Pressed with a screwdriver, this button frees one wire from a spring clamp in a 400 V device and insulates the user from it. With x from the product's centre, y from the pole's and z from the rail's back, it moves 5.8 straight down in a window from x 28.9 to 36.3 that it shares with its neighbour on the +y side of y 0, between ribs at y ±7.1; the shoulder around it is at z 51.2. Below is a copper roof, z 39.3 to 40.5, which ends the stroke, rises beyond x 33 at 21°, and has a 3 wide slot about y 0 shared by both buttons. The spring's leg falls at 40° from x 28.4, z 39.3 towards +x, with a sharp-edged notch over its first 3.8, and pushes back with up to 105 N. An upright ends at x 23.3, and a wire guide begins at x 35.6. A rib of the housing over x 27.7 to 28.9, with its underside at z 40.5, stops the button on its way up. 500,000 a year.

Two tasks shape the part: a head broad enough for a blade, and a foot thin enough for half the roof's slot. The head is 7 × 6.8 mm; from its inner side a 1.2 mm shoe goes down through the slot and also walls the wire in under the roof.

The shoe's blunt nose meets the leg 4.6 mm from its tip, behind the notch. A relief in front keeps plastic off the sharp edge, and the nose slopes back at 25° over 1.4 mm to a level heel, which stays clear of the leg. Pressed home, the leg has flattened to about 15° and bears on the slope's rear edge. There the shoe is narrowest, 2.1 × 1.2 mm, and 105 N averages 42 MPa. The edge itself takes more: at the 100 MPa or so that the material bears when moist, the leg needs a strip 0.9 mm long to rest on, and the stroke can spare the 0.1 mm or so by which it beds into the shoe. The head stands off to one side of it, so the guides take the tilt.

Glass-filled, flame-retardant PA6 is stiff enough for this and insulates. The head's underside is sloped to clear the rising roof and lands on the flat part. It is cored from the outer side, and a dished slot on top, 1.3 × 4 mm, keeps the screwdriver in place.

CAD program (CadQuery, mm):

```python
"""Left pusher."""

from math import cos, radians, sin, tan
import cadquery as cq

DRAFT = 0.5
PLAY = 0.2
RIB = 1.2
RAIL_H = 7.5
COVER_Z = RAIL_H + 44  # the board's cover, 44 in front of the rail to DIN 43880; the button stays behind it
SHOULDER = COVER_Z - 0.3
BAR_T = 1.2
UPRIGHT_X = 22.7
ROOF_Z = 39.3
ROOF_TOP, CAGE_X = ROOF_Z + BAR_T, UPRIGHT_X + BAR_T / 2
GUIDE_X = (35.6, 41.7, 43.3)
PUSHER_X, PUSHER_Y, PUSHER_L, PUSHER_W, PUSHER_TOP = 32.6, 3.5, 7, 6.8, SHOULDER - 0.4
PUSH = 5.8
SHOE_T = 1.2
SHOE_SETBACK = 4.6
LAND_L = 1.4
LAND_ANGLE = 25
RELIEF_X, RELIEF_Z = (27.7, 28.5, 30.3), (36.9, 38.3)  # in the shoe, round the way of the sharp edge of the spring's notch
PUSHER_Z = ROOF_TOP + PUSH
CLAMP_ANGLE = 40
TIP_X = 28.4
SIN, COS = (f(radians(CLAMP_ANGLE)) for f in (sin, cos))
SHOE_AT = TIP_X + SHOE_SETBACK * COS, ROOF_Z - SHOE_SETBACK * SIN  # the shoe's nose bears on the leg's smooth face, behind the notch
HEEL_X, HEEL_Z = GUIDE_X[0] - PLAY, SHOE_AT[1] - LAND_L * tan(radians(LAND_ANGLE))  # the heel stays clear of the leg


def span(middle, size):
    return middle - size / 2, middle + size / 2


inner, outer = span(PUSHER_X, PUSHER_L)
near, far = span(PUSHER_Y, PUSHER_W)
toe, (sole, arch) = CAGE_X + 0.15, RELIEF_Z

pusher = (
    cq.Workplane("XZ", origin=(0, -near, 0))
    .moveTo(inner, PUSHER_Z)
    .rect(PUSHER_L, PUSHER_TOP - PUSHER_Z, centered=False)
    .extrude(PUSHER_W, taper=DRAFT)
)

# clears the roof's lip
lip = (
    cq.Workplane("XZ")
    .polyline([(PUSHER_X - 0.8, PUSHER_Z - 0.3), (outer + 1, PUSHER_Z - 0.3), (outer + 1, PUSHER_Z + 1.9)])
    .close()
    .extrude(far, taper=-DRAFT)
)
pocket = (
    cq.Workplane("XZ", origin=(0, -far, 0))
    .moveTo(inner + RIB, PUSHER_Z + 1)
    .rect(PUSHER_X + 0.5 - inner - RIB, PUSHER_TOP - 2.3 - PUSHER_Z - 1, centered=False)
    .extrude(-(far - near - SHOE_T), taper=DRAFT)
)
shoe = (
    cq.Workplane("XZ", origin=(0, -near, 0))
    .polyline([
        (toe, sole), *zip(RELIEF_X, (sole, arch, arch)), SHOE_AT, (SHOE_AT[0] + LAND_L, HEEL_Z), (HEEL_X, HEEL_Z),
        (HEEL_X, PUSHER_Z + 2), (inner, PUSHER_Z + 2), (inner, ROOF_TOP), (toe, ROOF_TOP),
    ])
    .close()
    .extrude(SHOE_T)
)
pusher = pusher.cut(lip).cut(pocket).union(shoe)

# dished slot for a screwdriver
top = cq.Workplane("XY", origin=(PUSHER_X, -PUSHER_Y, PUSHER_TOP))
dish = top.rect(3.6, 5.4).extrude(-0.3, taper=60)
slot = top.rect(1.3, 4).extrude(-1.1, taper=DRAFT, combine=False)

result = pusher.cut(dish).cut(slot)
```
